This part is the front casing of a 10:1 planetary gearbox, and the machine holds the whole servo unit by it with four M6 screws on an 85 mm circle, at 45° to the flats. Measured from its rear face, three 48-tooth planets (module 0.6, 20°, shift -0.4) roll inside it from 13.5 to 30.7 mm, on an 18 mm orbit; a screwed-in nose (M68 x 1.5, register 69.98 mm) seats at 43 mm; and the machine's face lies at 48 mm. Behind, a 67 mm spigot enters 6 mm with an O-ring, and four M5 screws on a 75 mm circle, the first at 29°, reach in 11 mm. The planets push it round with 130 N m at peak, and a 3,000 N side load acts 38 mm ahead of the machine's face. 3,000 are needed a year, and the shop can't cut internal teeth up to a shoulder.

The planets need a fixed ring of 12 + 2 x 48 = 108 teeth, and cutting it into the casing leads the torque straight to the flange. The part is forged from 42CrMo4, tempered, machined and blackened. The teeth are broached right through: their roots lie on 65.8 mm, and the bores are 67 mm behind them and 66.4 mm in front, inside the nose's thread, so the broach runs out freely. They aren't quenched, so they keep the broach's form.

The teeth are 18.2 mm long, half a millimetre past the planets at each end. The flange is 76 mm square and 7 mm thick. Flutes along the corners leave about 0.5 mm round the 10 mm heads of the M6 screws. The thinnest wall there is 2.8 mm, behind the relief of the nose's thread. The M5 threads stand 1.5 mm from the spigot's bore.

CAD program (CadQuery, mm):

```python
"""Gear housing."""

from math import acos, cos, degrees, pi, radians, sin, tan
import cadquery as cq

LEAD_IN = 0.5
PITCH = {2.5: 0.45, 3: 0.5, 4: 0.7, 5: 0.8, 6: 1, 8: 1.25}
TAP_DRILL = {3: 2.5, 4: 3.3, 5: 4.2, 6: 5, 8: 6.8}
CLEARANCE = {2.5: 2.9, 3: 3.4, 4: 4.5, 5: 5.5, 6: 6.6, 8: 9}
DRILL_POINT, RUN_OUT = 140, 2  # degrees; pitches drilled past a thread
PLATE_T = 26
CASE_W, CASE_FLUTE_AT, CASE_FLUTE_R, INPUT_D, INPUT_LEN = 76, 24.5, 5.5, 87, 26
CASE_PCD = 75
CASE_ANGLE = 29
GEAR_LEN, GEAR_CONE_D, GEAR_FLANGE_D, GEAR_FLANGE_T, GEAR_PCD = 48, 90.5, 97, 7, 85
NOSE_PILOT_D = 69.98  # 70 g6
MODULE = 0.6
PRESSURE_ANGLE = 20
SHIFT = 0.4
SUN_TEETH = 12
PLANET_TEETH = 48
RING_THINNING = 0.02
CASE_SPIGOT_D = 67
CASE_THREAD = 14
NOSE_THREAD = (68, 1.5)
NOSE_SEAT_Z = 43
THREAD_RELIEF = 2.3
REAR_TAPER = (25, 47, 15, 11.5)
SPACER_T = 3.5
SPACER_Z = 15
REAR_CHEEK = 5.5
WINDOW = 18.2
GEAR_X = PLATE_T + INPUT_LEN
SPACER_X = PLATE_T + SPACER_Z
CARRIER_X = SPACER_X + SPACER_T + REAR_TAPER[2]
WINDOW_X = CARRIER_X + REAR_CHEEK
RING_Z = WINDOW_X - GEAR_X
RING_END = RING_Z + WINDOW
RING_TEETH = SUN_TEETH + 2 * PLANET_TEETH
RING_BORE = MODULE * (RING_TEETH - 2 - 2 * SHIFT)


def polar(radius, angle):
    return radius * cos(radians(angle)), radius * sin(radians(angle))


def bolt_circle(diameter, count, start=0):
    return [polar(diameter / 2, start + k * 360 / count) for k in range(count)]


CASE_SCREWS = bolt_circle(CASE_PCD, 4, CASE_ANGLE)
GEAR_BOLTS = bolt_circle(GEAR_PCD, 4, 45)
GEAR_FLANGE_Z = GEAR_LEN - GEAR_FLANGE_T
GEAR_OUTSIDE = [
    (0, 0), (INPUT_D, 0), (GEAR_CONE_D, GEAR_FLANGE_Z), (GEAR_FLANGE_D, GEAR_FLANGE_Z),
    (GEAR_FLANGE_D, GEAR_LEN - LEAD_IN), (GEAR_FLANGE_D - 2 * LEAD_IN, GEAR_LEN), (0, GEAR_LEN)]
NOSE_REGISTER_D = NOSE_PILOT_D + 0.01
GEAR_INSIDE = [  # wider than the teeth's roots before and behind them, so that the broach passes right through
    (0, 0), (CASE_SPIGOT_D + 2 * 0.7, 0), (CASE_SPIGOT_D, 0.7), (CASE_SPIGOT_D, RING_Z - 1.5),
    (RING_BORE, RING_Z), (RING_BORE, RING_END), (NOSE_THREAD[0], RING_END),
    (NOSE_THREAD[0], NOSE_SEAT_Z), (NOSE_REGISTER_D, NOSE_SEAT_Z),
    (NOSE_REGISTER_D, GEAR_LEN - 0.3), (NOSE_REGISTER_D + 2 * 0.3, GEAR_LEN), (0, GEAR_LEN)]


def turned(profile):
    """A solid turned about Z from (diameter, z) points that begin and end on the axis."""
    return cq.Workplane("XZ").polyline([(d / 2, z) for d, z in profile]).close().revolve(360, (0, 0), (0, 1))


def tapped_hole(d, depth):
    """A countersunk blind thread that goes up from z = 0; the drill runs deeper than the tap."""
    mouth, core, drilled = d + 0.6, TAP_DRILL[d], depth + RUN_OUT * PITCH[d]
    point = core / 2 / tan(radians(DRILL_POINT / 2))
    return turned([
        (0, -0.3), (mouth, -0.3), (mouth, 0), (d, (mouth - d) / 2), (d, depth),
        (core, depth), (core, drilled), (0, drilled + point)])


def flank(teeth, shift, backlash, low, high):
    """(radius, half the tooth's angle) at four heights of an involute flank."""
    base = MODULE * teeth / 2 * cos(radians(PRESSURE_ANGLE))
    involute = lambda angle: tan(angle) - angle
    half = (pi / 2 + 2 * shift * tan(radians(PRESSURE_ANGLE)) - backlash / MODULE) / teeth + involute(radians(PRESSURE_ANGLE))
    return [(r, degrees(half - involute(acos(base / r)))) for r in (low + (high - low) * share for share in (0, 0.2, 0.55, 1))]


def gear_outline(plane, teeth, shift, backlash, low, high, start=0):
    """A toothed disc between the radii low and high, with a tooth on the angle start."""
    points, step = flank(teeth, shift, backlash, low, high), 360 / teeth
    outline = plane.moveTo(*polar(low, start - points[0][1]))
    for centre in (start + k * step for k in range(teeth)):
        rising = [polar(r, centre - half) for r, half in points]
        falling = [polar(r, centre + half) for r, half in reversed(points)]
        outline = (
            outline.spline(rising[1:], includeCurrent=True)
            .threePointArc(polar(high, centre), falling[0])
            .spline(falling[1:], includeCurrent=True)
            .threePointArc(polar(low, centre + step / 2), polar(low, centre + step - points[0][1]))
        )
    return outline.close()


RING_GAPS = (RING_TEETH, -SHIFT, -RING_THINNING, RING_BORE / 2 - 0.1, RING_BORE / 2 + 2.25 * MODULE)

relief = cq.Workplane("XY", origin=(0, 0, RING_END)).circle((NOSE_THREAD[0] + 0.3) / 2).extrude(THREAD_RELIEF)

# The corner flutes of the gearbox, which clear the heads of its mounting bolts.
flute_pitch = 2 * (CASE_FLUTE_AT + CASE_W / 4)
flutes = (
    cq.Workplane("XY")
    .rarray(flute_pitch, flute_pitch, 2, 2)
    .rect(CASE_W / 2, CASE_W / 2)
    .extrude(GEAR_FLANGE_Z)
    .edges("|Z")
    .fillet(CASE_FLUTE_R)
)

bolt_holes = (
    cq.Workplane("XY", origin=(0, 0, GEAR_FLANGE_Z))
    .pushPoints(GEAR_BOLTS)
    .circle(CLEARANCE[6] / 2)
    .extrude(GEAR_FLANGE_T)
)

thread = tapped_hole(5, CASE_THREAD - 1).val()
case_threads = cq.Workplane("XY").pushPoints(CASE_SCREWS).eachpoint(lambda loc: thread.moved(loc))

# ring gear
gaps = gear_outline(
    cq.Workplane("XY", origin=(0, 0, RING_Z - 2)), *RING_GAPS, start=180 / RING_TEETH
).extrude(WINDOW + 3)

housing = (
    turned(GEAR_OUTSIDE)
    .cut(turned(GEAR_INSIDE))
    .cut(relief)
    .intersect(cq.Workplane("XY").box(CASE_W, CASE_W, 3 * GEAR_LEN))
    .cut(flutes)
    .cut(bolt_holes)
    .cut(case_threads)
    .cut(gaps)
)

result = housing
```
